Two batteries stand side by side through a robot's chassis. One piece must hold them down and also carry part of the deck above. Datum: the chassis' top face at the middle of the pair, x along the batteries, y toward the tail; mm.

- Batteries: 178 x 69.5 together, 20.9 high here, under 6 mm foam pads pressed to 4.
- Their fused plugs fill the space from x −56 outward.
- Chassis: M3 nuts at (±30, ±45.5). A fuse nut, 17.3 across its corners, at (−46, 48).
- Deck pillars: pressed M4 studs at (±38, 5).
- Connector: pressed M3 standoffs, 4.2 holes, at (±21, 12).
- Load: someone leaning on a corner of the deck's load puts 370 N down on one stud.
- It comes off to change a battery.
- 100 a year.

A bridge over the batteries does both jobs, and folded 1.9 mm 5052 sheet makes it without a tool. The feet are folded before the legs.

The underside lies 24.9 mm above the chassis, which leaves the 4 mm for the pressed foam. The legs stand 1.35 mm clear of the batteries. I make the top 106 mm wide: enough to take both studs, while its edge stays 3 mm short of the fused plugs. The feet narrow to 72 mm and so miss the fuse nut by 1.3 mm.

The lean decides the thickness. If half the width carries 370 N over 74 mm and the folded corners hold stiff, the moment is 370 x 74 / 8 = 3.4 N m. On 29.5 mm³ that is 116 MPa, against a yield near 193. Soft corners would double the moment, so the corner load has to be tested. Four M3 screws release the strap.

The model, in CadQuery:

```python
"""Battery strap. The origin is on the floor under the robot's axle; the brief's datum lies at (0, 56, 75.66)."""

import cadquery as cq

HEAVY = 2.66
PLATE = 1.9
SHEET = 1.52
CHASSIS_T = HEAVY
CORNER_R = 2
M4 = 4
M3_CLEAR = 3.4
M3_CLINCH = 4.2  # hole for a self-clinching nut or standoff
SIDES = (1, -1)
SKIRT_Z = 30
DECK_X, REAR_ROW = 38, 61
CHASSIS_Z = 73
CHASSIS_TOP = CHASSIS_Z + CHASSIS_T
BATTERY = (178, 34.5, 61)
BATTERY_Y = 56
PAD = (44, 60, 6)
PAD_SQUEEZE = 2
BATTERY_Z = SKIRT_Z + SHEET + PAD[2] - PAD_SQUEEZE
STRAP_Z = BATTERY_Z + BATTERY[2] + PAD[2] - PAD_SQUEEZE
STRAP_W, STRAP_FOOT_W, STRAP_LEG, STRAP_FOOT, STRAP_PITCH = 106, 72, 38, 52, (60, 91)
DOCK_Y = 68
DOCK_PITCH = 42


def grid(centre, pitch):
    return [(centre[0] + i * pitch[0] / 2, centre[1] + j * pitch[1] / 2) for i in SIDES for j in SIDES]


STRAP_STUDS = [(s * DECK_X, REAR_ROW) for s in SIDES]
STRAP_SCREWS = grid((0, BATTERY_Y), STRAP_PITCH)
DOCK_SCREWS = [(s * DOCK_PITCH / 2, DOCK_Y) for s in SIDES]


def at_bend(edge):
    """Whether an edge lies at a leg, not at the end of a foot."""
    return abs(edge.Center().y - BATTERY_Y) < STRAP_LEG + 1


def inside(edge):
    """Whether an edge lies between the strap's lowest and highest faces."""
    return CHASSIS_TOP + 0.1 < edge.Center().z < top - 0.1


def sharp(edge):
    """The sharp corners of the sheet's outline, but for those at a bend."""
    at_end = abs(edge.Center().x) > STRAP_FOOT_W / 2 + 1 or not at_bend(edge)
    return abs(edge.Length() - PLATE) < 1e-4 and at_end


def holes(z, d, points):
    """Round pins through one sheet, for cutting."""
    return cq.Workplane("XY", origin=(0, 0, z)).pushPoints(points).circle(d / 2).extrude(PLATE)


foot, top = CHASSIS_TOP + PLATE, STRAP_Z + PLATE
inner_leg = STRAP_LEG - PLATE

strap = (
    cq.Workplane("YZ", origin=(0, BATTERY_Y, 0))
    .polyline([
        (-STRAP_FOOT, foot), (-STRAP_LEG, foot), (-STRAP_LEG, top),
        (STRAP_LEG, top), (STRAP_LEG, foot), (STRAP_FOOT, foot),
        (STRAP_FOOT, CHASSIS_TOP), (inner_leg, CHASSIS_TOP), (inner_leg, STRAP_Z),
        (-inner_leg, STRAP_Z), (-inner_leg, CHASSIS_TOP), (-STRAP_FOOT, CHASSIS_TOP),
    ])
    .close()
    .extrude(STRAP_W / 2, both=True)
)
strap = strap.edges("|X").filter(lambda e: at_bend(e) and inside(e)).fillet(PLATE)
strap = strap.edges("|X").filter(lambda e: at_bend(e) and not inside(e)).fillet(2 * PLATE)

# the feet are narrower, to clear the fuse's nut
strap = strap.cut(
    cq.Workplane("XY", origin=(0, 0, CHASSIS_TOP))
    .pushPoints([(s * STRAP_W / 2, BATTERY_Y) for s in SIDES])
    .rect(STRAP_W - STRAP_FOOT_W, 2 * STRAP_FOOT)
    .extrude(2 * PLATE)
)
strap = strap.edges("|Y or |Z").filter(sharp).fillet(CORNER_R)

strap = (
    strap
    .cut(holes(CHASSIS_TOP, M3_CLEAR, STRAP_SCREWS))
    .cut(holes(STRAP_Z, M4, STRAP_STUDS))
    .cut(holes(STRAP_Z, M3_CLINCH, DOCK_SCREWS))
)

result = strap
```
